When a breaker truck is drawn out of its 12 kV panel, three live Ø35 pins 210 apart stay behind, and this earthed shutter must cover the lower row; 500 a year. Measured from the middle pin's axis and forward from the pin tips, the pins sit in resin boxes with mouths of Ø135 outside and Ø108 inside, 96 forward, on a wall whose face is 85 forward; the shutter slides on two upright Ø12 rods at ±295, 108 forward, in clip bearings that need Ø15 holes in 2 mm sheet, and two drive struts, the left one with the earth lead, lie against its ends at ±324.5, each held by Ø4 rivets 108 forward, 25 above and below the axis. Before the truck's Ø81 insulated arms arrive, from 180 forward, the struts pull it 128 down, and while it is shut, bare pins need 125 of air to earthed metal.

A shallow pan does all of this in one piece: its face covers the pins, its top and bottom rims hold the bearings and its ends take the struts. It is laser-cut and bent from 2.28 mm DC01 and powder coated. Coated all over, it could lose its earth, which reaches it only through the left strut, as the bearings are plastic. So the outside of its left end is masked before coating where that strut lies: 24 wide about the line of the rivets, for a strut of 22, and from the lower end up to 39 above the axis. The pan is otherwise the same either way up, so the bare strip also shows which end goes to the left.

The face is 140 high, so it covers the Ø135 mouths with 2.5 over at top and bottom. Pulled 128 down, its upper edge lies 58 below the axis and the arms pass 17.5 above it.

The sheet's rear face is 125 in front of the pin tips. The rims are 34 deep at the ends, because the rods run 17 behind that face. In front of the boxes, over ±281, they are cut back to 13. The air path from a pin round the box's mouth to the rim is then just over 125 when shut; with full rims it would be about 116.

Once it moves, its upper rim comes within 114 of the pin tips, which is to be tested.

The model, in OpenSCAD:

```openscad
// Lower shutter. Before the contact boxes its rims are cut back, which leaves 125 of air to the live contacts while it is shut.
// x and z count from the middle pin's axis; y runs rearward from the panel's front, and the pin tips lie at y = 785.

$fn = 96;

SHEET = 2.28;
PLATE = 3.04;
POLE_PITCH = 210;
BOX_SPIGOT_D = 136;
SHUTTER_Y = 660 - SHEET;
SHUTTER_HEIGHT = 140;
SHUTTER_RIM = 34;
SHUTTER_LOW_RIM = 13;
ROD_X = 295;
ROD_Y = 677;
ROD_D = 12;
LEVER_X = 332;
STRUT_GAP = 4.5;
STRUT_RIVET_Z = 25;
STRUT_RIVET_D = 4.1;
STRUT_X = LEVER_X - STRUT_GAP - PLATE;  // inboard face
eps = 0.01;

half = STRUT_X;
boxes = POLE_PITCH + BOX_SPIGOT_D / 2 + 3;

function arc(centre, r, start, end, steps = 24) =
    [for (i = [0 : steps])
        let (a = start + (end - start) * i / steps)
        centre + r * [cos(a), sin(a)]];

// A square flange along z, with its outside corner at the origin and the sheet toward +x;
// the inside radius of the bend is one thickness.
module flange(length, leg, t) {
    bend = [2 * t, 2 * t];
    linear_extrude(height = length, center = true)
        polygon(concat(
            [[2 * t + 1, 0]],
            arc(bend, 2 * t, 270, 180),
            [[0, leg], [t, leg]],
            arc(bend, t, 180, 270),
            [[2 * t + 1, t]]
        ));
}

// A sheet with its outside at y = 0 and flanges toward +y on all four edges.
module pan(width, height, leg, t) {
    flat_x = width - 4 * t;
    flat_z = height - 4 * t;

    translate([-flat_x / 2, 0, -flat_z / 2])
        cube([flat_x, t, flat_z]);

    for (turn = [0, 180]) {
        rotate([0, turn, 0])
            translate([-width / 2, 0, 0])
                flange(flat_z, leg, t);
        rotate([0, turn + 90, 0])
            translate([-height / 2, 0, 0])
                flange(flat_x, leg, t);
    }
}

difference() {
    translate([0, SHUTTER_Y, 0])
        pan(2 * half, SHUTTER_HEIGHT, SHUTTER_RIM, SHEET);

    // rims cut back before the contact boxes
    translate([-boxes, SHUTTER_Y + SHUTTER_LOW_RIM, -SHUTTER_HEIGHT])
        cube([2 * boxes, SHUTTER_RIM - SHUTTER_LOW_RIM + eps, 2 * SHUTTER_HEIGHT]);

    // rods
    for (x = [-ROD_X, ROD_X])
        translate([x, ROD_Y, 0])
            cylinder(d = ROD_D + 3, h = 2 * SHUTTER_HEIGHT, center = true);

    // strut rivets; the left strut earths the shutter, so its seat on the outside of the left end (-x) is masked before coating:
    // y from 665 to 689, z from the lower end to 39
    for (z = [-STRUT_RIVET_Z, STRUT_RIVET_Z])
        translate([0, ROD_Y, z])
            rotate([0, 90, 0])
                cylinder(d = STRUT_RIVET_D, h = 2 * (half + eps), center = true);
}
```
